A suction tool turns on the end of a robot's wrist, but its air connection must not. The air comes in through a small ejector that stands out sideways from a swivel on the tool. Something has to hold the ejector still.

Distances are from the wrist's turning axis, and along it from the tool's mounting face, plus toward the tool:
- Wrist: a flat seat 25 mm from the axis and about 17 mm wide, with free room beside it, from −21.5 to −7. It has two M3 threads at −16, 8 mm apart.
- Tool: a disc of 24 mm radius, from 0 to +4, turns right beside the seat's plane.
- Ejector: a cylinder 8 mm across, at +27, pointing straight out from the axis. It is screwed in last and ends 40 mm out; its last 3 mm must stay free for the tube.
- The swivel drags with up to 0.3 N m and has 0.4 mm of play along the axis.
- Forearm: when the wrist is bent all the way toward the seat's side, the forearm comes within 28.1 mm of the axis, over the seat.

Seat and ejector line up, so a straight flat strip does the job. In the seat's plane it passes the turning disc with 1 mm to spare, and no bend is needed. It is laser-cut from 2 mm mild steel, tumbled and blackened.

The strip is 18 mm wide and 57 mm long. The ejector passes through a slot 8.3 mm wide, so it can swing by only 0.15 mm either way. The slot is 2 mm longer along the axis, which lets the swivel have its end play and takes up tolerances without pushing on the bushes. Because the slot is closed all round, the strip goes on first and the ejector is screwed in through it.

At 26 mm from the axis, 0.3 N m is a side force of 12 N. Over the 43 mm to the screws that bends the strip on edge with about 7 MPa, with the screw holes taken off. The two M3 screws are countersunk, because the forearm passes only 1.1 mm above the strip when the wrist is fully bent.

CAD program (FreeCAD, mm):

```python
"""Torque arm.

z runs along the wrist's turning axis toward the tool, whose mounting face is at z = 70; x points out from the axis, along the ejector.
"""

import FreeCAD as App
import Part
from FreeCAD import Vector

FLANGE_FACE = 70
CLEAR = {3: 3.4}
COUNTERSINK = {3: 6.8}

SWIVEL = dict(port=27)
TORQUE_ARM = dict(seat=25, thick=2, width=18, start=49, screws=[(-4, 54), (4, 54)], slot=(2, 8.3))


def drilled(level, at, d, depth, countersink):
    """A countersunk hole that goes down along -x from its level."""
    mouth = Vector(level, *at)
    down = Vector(-1, 0, 0)
    hole = Part.makeCylinder(d / 2, depth, mouth, down)
    sink = Part.makeCone(countersink / 2, d / 2, (countersink - d) / 2, mouth, down)
    return hole, sink


def slot_face(level, middle, separation, height):
    """A slot along z, on the plane x = level."""
    r = height / 2
    low, high = middle - separation / 2, middle + separation / 2
    edges = [
        Part.LineSegment(Vector(level, r, low), Vector(level, r, high)).toShape(),
        Part.Arc(Vector(level, r, high), Vector(level, 0, high + r), Vector(level, -r, high)).toShape(),
        Part.LineSegment(Vector(level, -r, high), Vector(level, -r, low)).toShape(),
        Part.Arc(Vector(level, -r, low), Vector(level, 0, low - r), Vector(level, r, low)).toShape(),
    ]
    return Part.Face(Part.Wire(edges))


ARM_SLOT = FLANGE_FACE + SWIVEL["port"]
ARM_TOP = TORQUE_ARM["seat"] + TORQUE_ARM["thick"]

# A plate with rounded corners
arm = Part.makeBox(TORQUE_ARM["thick"], TORQUE_ARM["width"], ARM_SLOT + 9 - TORQUE_ARM["start"],
                   Vector(TORQUE_ARM["seat"], -TORQUE_ARM["width"] / 2, TORQUE_ARM["start"]))
arm = arm.makeFillet(3, [e for e in arm.Edges if abs(e.Length - TORQUE_ARM["thick"]) < 1e-6])

# Screw holes
for at in TORQUE_ARM["screws"]:
    for tool in drilled(ARM_TOP, at, CLEAR[3], 3, COUNTERSINK[3]):
        arm = arm.cut(tool)

# Slot
slot = slot_face(TORQUE_ARM["seat"] - 1, ARM_SLOT, *TORQUE_ARM["slot"])
arm = arm.cut(slot.extrude(Vector(TORQUE_ARM["thick"] + 2, 0, 0)))

result = arm
Part.show(result)
```
